Please design the piece that carries an electric actuator above a hot valve. Heights are from the valve's top flange.

- Below: a 90 mm flange with a spigot of 54.94 mm, 5 mm high, and four 9 mm holes on 70 mm at 45 degrees.
- Above, at 57 mm: the actuator's pad, with a spigot of 54.94 mm, 2.5 mm high, and four M8 threads on the same pattern.
- Through the middle: the 17.95 mm stem. It carries a circlip 21 mm across at 47 to 48.2 mm, which must be caught if the stem is blown upwards.
- Inside: an oval gland, 36 × 59 mm, already fitted when this piece goes on. Its studs stand 21 mm either side of the stem along y and reach 35 mm.

A fitter needs a spanner on the gland nuts and all eight bolts. A stalled motor twists it with 235 N m. The place is wet. 3,000 a year.

Spanner room asks for two flanges on as few posts as possible, and the wet calls for stainless steel. I cast the yoke in 304 by the investment process and machine the two ends.

Two posts stand at x = ±28, clear of the gland's long direction, and leave windows 41 mm high. A stall puts 235 N m / 56 mm = 4.2 kN on each, sideways along y. The posts are therefore 20 mm that way and 13 mm the other. Bent over 41 mm with both ends held, they see about 100 MPa, half of yield.

The flanges are 90 mm across and 8 mm thick. The lower one has an opening 1 mm larger all round than the gland, so the yoke drops over it. The upper one is bored only 19 mm, so the circlip can't pass.

Recesses of 55 mm, 5.3 mm deep below and 3 mm above, centre valve and actuator without bottoming on the spigots.

The part in CadQuery (millimetres):

```python
"""Yoke."""

from math import acos, cos, degrees, radians, sin
import cadquery as cq

CLEAR = {2: 2.4, 3: 3.4, 4: 4.5, 5: 5.5, 6: 6.6, 8: 9}


def polar(r, angle):
    return (r * cos(radians(angle)), r * sin(radians(angle)))


FLANGE_D = 90
FLANGE_R = 1.5
F07_CIRCLE = 70
SPIGOT_D = 55
REGISTER_DEEP = 5.3
RECESS_DEEP = 3
GLAND_R = 18
GLAND_END_R = 8.5
STUD_Y = 21
YOKE_H, YOKE_T, YOKE_BORE, POST_X, POST_W, POST_L = 57, 8, 19, 28, 13, 20


def level(z):
    return cq.Workplane("XY", origin=(0, 0, z))


def gland_outline(grow=0):
    lean = degrees(acos((GLAND_R - GLAND_END_R) / STUD_Y))
    r, end_r = GLAND_R + grow, GLAND_END_R + grow
    (x0, y0), (x1, y1) = polar(r, 90 - lean), polar(end_r, 90 - lean)
    return (
        level(0)
        .moveTo(x0, -y0)
        .threePointArc((r, 0), (x0, y0))
        .lineTo(x1, STUD_Y + y1)
        .threePointArc((0, STUD_Y + end_r), (-x1, STUD_Y + y1))
        .lineTo(-x0, y0)
        .threePointArc((-r, 0), (-x0, -y0))
        .lineTo(-x1, -STUD_Y - y1)
        .threePointArc((0, -STUD_Y - end_r), (x1, -STUD_Y - y1))
        .close()
    )


def yoke_casting():
    bottom = level(0).circle(FLANGE_D / 2).extrude(YOKE_T).faces(">Z").edges().fillet(FLANGE_R)
    top = level(YOKE_H - YOKE_T).circle(FLANGE_D / 2).extrude(YOKE_T).faces("<Z").edges().fillet(FLANGE_R)
    posts = (
        level(YOKE_T)
        .pushPoints([(-POST_X, 0), (POST_X, 0)])
        .rect(POST_W, POST_L)
        .extrude(YOKE_H - 2 * YOKE_T)
        .edges("|Z")
        .fillet(3)
    )
    return (
        bottom.union(posts)
        .union(top)
        # the feet and heads of the posts
        .edges("not |Z")
        .filter(lambda e: abs(abs(e.Center().x) - POST_X) < POST_W / 2 + 1)
        .fillet(1.5)
        .cut(gland_outline(1).extrude(YOKE_T))  # it passes over the gland
        .cut(level(YOKE_H - YOKE_T).circle(YOKE_BORE / 2).extrude(YOKE_T))
        .cut(level(0).circle(SPIGOT_D / 2).extrude(REGISTER_DEEP))
    )


yoke = (
    yoke_casting()
    .cut(level(YOKE_H).circle(SPIGOT_D / 2).extrude(-RECESS_DEEP))
    .cut(level(0).polarArray(F07_CIRCLE / 2, 45, 360, 4).circle(CLEAR[8] / 2).extrude(YOKE_H))
)

result = yoke
```
